Between a machine's carriage and the bracket that holds its screen and keyboard lies a level link with two upright pivots 226 mm apart, each turning on a 25 mm pin between friction discs 45 mm in diameter. A fixed 10 mm stop pin stands 35 mm from each pivot, on the line between the pivots at mid-swing, and rises 6 mm above the link's underside; it must limit the first pivot to 8° and the second to 20°. With someone leaning on the keyboard the second pivot brings 400 N and 200 N·m, which grows to 290 N·m at the first, and the shop builds 20 machines a year.

Bending at the first pivot decides the section. I take S235 flat bar, 48 mm wide and 30 mm thick. Across the 25 mm bore 23 mm of width remains, with a section modulus of 23 × 30² / 6 = 3450 mm³, so 290 N·m gives 84 MPa. That is about a third of yield.

The 48 mm width also supports the 45 mm friction discs over their full face, and the ends are round about the pivots.

The stops need no added parts. Two curved slots in the underside, 10.4 mm wide and 7 mm deep, run at 35 mm radius round each bore. Their ends meet the stop pins after 8° and 20°, and the pins clear the slots' floors by 1 mm.

The link is milled with its slots up, and both bores are reamed in a jig, which keeps them parallel.

The part in OpenSCAD (millimetres):

```openscad
// Swing link.

$fn = 96;

LINK_L = 226;
LINK_W = 48;
LINK_T = 30;
SWING = [0, 8];
ELBOW = [0, 20];
PIVOT_D = 25;
STOP_R = 35;
STOP_PIN = [10, 20];
STOP_PIN_IN = 13;
LEAD_IN = 0.5;
eps = 0.5;

function both(size) = [-size / 2, size / 2];

function arc(centre, r, start, end, steps) =
    [for (i = [0:steps]) let (a = start + (end - start) * i / steps)
        centre + r * [cos(a), sin(a)]];

// The inner points of a half circle, without its two ends.
function cap(centre, r, start, steps = $fn / 2) =
    [for (i = [1:steps - 1]) let (a = start + 180 * i / steps)
        centre + r * [cos(a), sin(a)]];

LINK_HOLES = [0, LINK_L];
LINK_SLOT = [STOP_PIN[0] + 0.4, STOP_PIN[1] - STOP_PIN_IN];
LINK_ARCS = [
    [0, both(SWING[1] - SWING[0])],
    [LINK_L, [for (angle = both(ELBOW[1] - ELBOW[0])) 180 + angle]]
];

inside = (LINK_SLOT[0] - STOP_PIN[0]) / 2 / STOP_R * 180 / PI;

module reamed(d, depth) {
    r = d / 2;
    sink = r + LEAD_IN;
    rotate_extrude()
        polygon([
            [0, -eps], [sink + eps, -eps], [r, sink - r],
            [r, depth + eps], [0, depth + eps]
        ]);
}

module slot_arc(r, width, start, end) {
    polygon(concat(
        arc([0, 0], r + width / 2, start, end, 16),
        cap(r * [cos(end), sin(end)], width / 2, end),
        arc([0, 0], r - width / 2, end, start, 16),
        cap(r * [cos(start), sin(start)], width / 2, start + 180)
    ));
}

module link() {
    difference() {
        linear_extrude(LINK_T)
            hull()
                for (x = [0, LINK_L])
                    translate([x, 0]) circle(d = LINK_W);

        for (a = LINK_ARCS)
            translate([a[0], 0, -eps])
                linear_extrude(LINK_SLOT[1] + eps)
                    slot_arc(STOP_R, LINK_SLOT[0], a[1][0] + inside, a[1][1] - inside);

        for (x = LINK_HOLES)
            translate([x, 0, 0]) reamed(PIVOT_D, LINK_T);
    }
}

link();
```
